- Ties the front and rear walls of a robot's chest together along a slanted lower edge.
- The walls are 5 mm aluminium, with 66 mm between their inner faces.
- The slanted edge is 113 mm long. Measured down it from its upper end, each wall has M4 clearance holes at 24 and 92 mm, 4 mm in from the edge.
- A vertical side plate ends just above the upper end; do not touch it.
- Cable openings in the walls come within 13 mm of the edge.
- The trunk's main loads run through other plates. This one keeps the walls parallel where the sides stop.
- Yearly quantity: two.

The walls need a spacer that can also be screwed to, so the plate's own edges carry the threads. That sets the thickness: an M4 thread in an 8 mm edge has 2 mm of metal on each side. The plate also stays 5 mm clear of the cable openings.

I cut it from 6061-T6 by laser, as a plain rectangle of 66 x 100 mm. The 66 mm is the distance between the walls. The length stops 8 mm below the upper end, clear of the side plate, and 5 mm short of the lower one.

Each long edge has two M4 threads, 9 mm deep, drilled and tapped in a jig after cutting. A 12 mm screw through the 5 mm wall engages 7 mm of that. The plate is the same from either side, so it fits left and right.

The part in build123d (millimetres):

```python
"""Chest corner."""

from build123d import *

PITCH = {1.6: 0.35, 2: 0.4, 2.5: 0.45, 3: 0.5, 4: 0.7, 5: 0.8}
PLATE = 8
CHEST_IN = 33
CORNER_SPAN, CORNER_SCREWS = (8, 108), (24, 92)  # down the slanted edge
UP = (Align.CENTER, Align.CENTER, Align.MIN)
X = Vector(1, 0, 0)
Y = Vector(0, 1, 0)


def frame(origin, z, x):
    return Plane(origin, x_dir=x, z_dir=z).location


def holes(places, d, depth=None):
    with Locations(*places):
        Hole(d / 2, depth)


def tapped(places, m, depth):
    """Blind threads, with the tap drill's run-out under them."""
    holes(places, m, depth)
    holes(places, m - PITCH[m], depth + 2 * PITCH[m])


def edge_places(along):
    """On both long edges of a plate that lies between the chest's front and back."""
    return [frame((s * CHEST_IN, v, PLATE / 2), X * s, Y) for s in (-1, 1) for v in along]


def edge_threads(along):
    tapped(edge_places(along), 4, 9)


def inner_plate(low, high):
    with Locations((0, (low + high) / 2)):
        Box(2 * CHEST_IN, high - low, PLATE, align=UP)


with BuildPart() as plate:
    inner_plate(*CORNER_SPAN)
    edge_threads(CORNER_SCREWS)

result = plate.part
```
